Please design the weather cover for the drone's electronics. It stays outdoors in sun, rain and spray, and fitters must be able to lift it straight up. Volume is 2,000 a year.

Datum: centre of the rim's underside, z up, nose to -y.

- The rim sits on an octagonal foam strip 7 mm wide, its outside 171 mm to the sides and 181 mm to the corner faces.
- M4 fixings lie at (±150, ±52), on a deck at z = 57.6.
- Four arms leave on the diagonals, axis at z = 27. Their rubber seals are 56.8 mm wide when free, with a round top and sides that spread 2 degrees toward the rim, and stand 180 mm from the centre.
- Nose, z = 32: a camera with an 11 mm plug way and M3 screws 22 mm to either side.
- Tail, z = 32: a lamp that snaps into a 20 mm hole.
- Boxes on the deck are up to 20 mm tall; leads loop up to z = 85 near the middle.
- Outside, a satellite receiver 64 mm across sits on a mast at (187, 0), its underside at z = 178. A set screw holds it on the mast.

Sun and rain point to ASA, and the volume pays for an injection mould. The wall is 1.8 mm throughout.

The sides follow the octagonal strip and lean in 2 degrees, so the shell leaves the mould. Above a shoulder at 59 mm, flat facets rise to a roof at 105 mm, which clears the looped leads. The folds between facets stiffen a thin shell.

The arm openings are arches of 28 mm radius that run out through the rim and squeeze the seals by 0.4 mm. This lets the cover rise off the arms without disturbing them, and the mould needs no side cores there. The holes in nose and tail do lie across the pull, so they are drilled afterwards.

With the mast at x = 187, the way straight up is not free: the satellite receiver reaches 15 mm over the cover's +x side and stops it after about 110 mm. The cover can't give way there, since its rim must stay on the foam strip. The mast's designer is therefore asked to move the mast 20 mm outward, to (207, 0). The receiver's edge then stands at 207 - 32 = 175 mm, 5 mm clear of the cover's side, and the way is straight up throughout.

Until the mast is moved, fitters must first loosen the receiver's set screw and take it off the mast. Or they can stop at 100 mm, where the rim is already 15 mm above the highest leads, draw the cover 20 mm toward -x and lift on past the receiver.

At each fixing a 10 mm well goes down through the sloping roof to a 1.8 mm floor on the deck. The screw then clamps solid plastic against metal and can't bend the roof. But rain stands about 10 mm deep in the well, and under a bare screw head it would creep through the 4.5 mm screw hole onto the deck. So each screw has a rubber-faced sealing washer under its head, at most 9 mm across to fit the well. The screw presses the rubber onto the well's floor and closes the hole.

The model, in CadQuery:

```python
"""Canopy."""

import math
import cadquery as cq

ARM_Z = 540                        # arm axis above the floor
ARM_ANGLES = {"front right": 315, "front left": 225, "rear left": 135, "rear right": 45}
M3_CLEAR = 3.4
M4_CLEAR = 4.5
PLATE_T, PLATE_GAP = 1.5, 58
LOWER_Z = ARM_Z - PLATE_GAP / 2 - PLATE_T
UPPER_Z = ARM_Z + PLATE_GAP / 2
DECK_Z = UPPER_Z + PLATE_T
BODY_HALF, BODY_CORNER = 170, 180  # to a side and to a corner face of the octagon
TRUSS_HALF = 52
SIDE_POST = (150, TRUSS_HALF)
GASKET_FITTED = 1.9
CANOPY_Z = LOWER_Z + PLATE_T + GASKET_FITTED
CANOPY_WALL, CANOPY_EDGE, CANOPY_DRAFT = 1.8, 6, 2
CANOPY_SHOULDER, CANOPY_H, ROOF_HALF, ROOF_CORNER = 59, 105, 88, 106
WELL_D = 10                        # takes a 9 mm sealing washer, which keeps the well's rain off the deck
NOSE_Z = 32
CAMERA_SCREW_X = 22
TAIL_HOLE = 20
NOSE_HOLE = 11                     # behind the camera; it passes the plug on the camera's lead
SEAL_D = 56


def sin(angle):
    return math.sin(math.radians(angle))


def cos(angle):
    return math.cos(math.radians(angle))


def tan(angle):
    return math.tan(math.radians(angle))


def corners(x, y):
    return [(x, y), (-x, y), (-x, -y), (x, -y)]


def octagon(half, corner):
    flat = corner * math.sqrt(2) - half
    return [(half, flat), (flat, half), (-flat, half), (-half, flat), (-half, -flat), (-flat, -half), (flat, -half), (half, -flat)]


def tapered(d, end_d, z0, z1):
    """Round bosses or bores on the side posts, tapered from d to end_d."""
    cone = cq.Solid.makeCone(d / 2, end_d / 2, z1 - z0)
    return (
        cq.Workplane("XY", origin=(0, 0, z0))
        .pushPoints(corners(*SIDE_POST))
        .eachpoint(lambda loc: cone.moved(loc), True)
    )


def faceted(sections, radius):
    """A body of flat facets through (z, points), grown by the radius of its edges."""
    wires = [cq.Wire.makePolygon([cq.Vector(x, y, z) for x, y in points], close=True) for z, points in sections]
    grown = cq.Solid.makeLoft(wires, True).shell([], radius)
    skin = max(grown.Shells(), key=lambda shell: shell.Area())  # the outer one
    return cq.Workplane(obj=cq.Solid.makeSolid(skin))


def canopy_skin(inset=0.0):
    lean = tan(CANOPY_DRAFT)
    walls = [(z, octagon(BODY_HALF - CANOPY_EDGE - z * lean, BODY_CORNER - CANOPY_EDGE - z * lean)) for z in (-10, CANOPY_SHOULDER)]
    return faceted([*walls, (CANOPY_H - CANOPY_EDGE, octagon(ROOF_HALF - 3, ROOF_CORNER - 3))], CANOPY_EDGE - inset)


def arch(plane):
    """The opening round an arm root, its sides drafted; the origin is on the arm's axis."""
    r, foot = SEAL_D / 2, CANOPY_Z - ARM_Z
    side = (r * cos(CANOPY_DRAFT), r * sin(CANOPY_DRAFT))
    wide = side[0] + (side[1] - foot) * tan(CANOPY_DRAFT)
    return (
        cq.Workplane(plane)
        .moveTo(*side)
        .threePointArc((0, r), (-side[0], side[1]))
        .lineTo(-wide, foot)
        .lineTo(wide, foot)
        .close()
        .extrude(8, both=True)
    )


def corner_plane(angle):
    return cq.Plane(
        origin=(BODY_CORNER * cos(angle), BODY_CORNER * sin(angle), ARM_Z - CANOPY_Z),
        xDir=(-sin(angle), cos(angle), 0),
        normal=(cos(angle), sin(angle), 0),
    )


def wall_plane(side):
    """On the canopy's nose (-1) or tail (1) wall, z outward."""
    return cq.Plane(
        origin=(0, side * (BODY_HALF - NOSE_Z * tan(CANOPY_DRAFT)), NOSE_Z),
        xDir=(-side, 0, 0),
        normal=(0, side * cos(CANOPY_DRAFT), sin(CANOPY_DRAFT)),
    )


WALL_HOLES = [(-1, 0, NOSE_HOLE), (-1, CAMERA_SCREW_X, M3_CLEAR), (-1, -CAMERA_SCREW_X, M3_CLEAR), (1, 0, TAIL_HOLE)]
WELL_Z = DECK_Z - CANOPY_Z

# the hollow leaves the screw wells standing
boss_d = WELL_D + 2 * CANOPY_WALL
hollow = canopy_skin(CANOPY_WALL).cut(tapered(boss_d, boss_d + 1, WELL_Z, WELL_Z + 25))
canopy = canopy_skin().cut(hollow)

canopy = canopy.cut(tapered(WELL_D, WELL_D + 1, WELL_Z + CANOPY_WALL, WELL_Z + 25))
canopy = canopy.cut(
    cq.Workplane("XY", origin=(0, 0, WELL_Z))
    .pushPoints(corners(*SIDE_POST))
    .circle(M4_CLEAR / 2)
    .extrude(CANOPY_WALL)
)

# open underside
canopy = canopy.cut(
    cq.Workplane("XY", origin=(0, 0, -50)).box(400, 400, 50, centered=(True, True, False))
)

for angle in ARM_ANGLES.values():
    canopy = canopy.cut(arch(corner_plane(angle)))

for side, x, d in WALL_HOLES:
    canopy = canopy.cut(
        cq.Workplane(wall_plane(side)).workplane(offset=1).moveTo(x, 0).circle(d / 2).extrude(-5)
    )

result = canopy
```
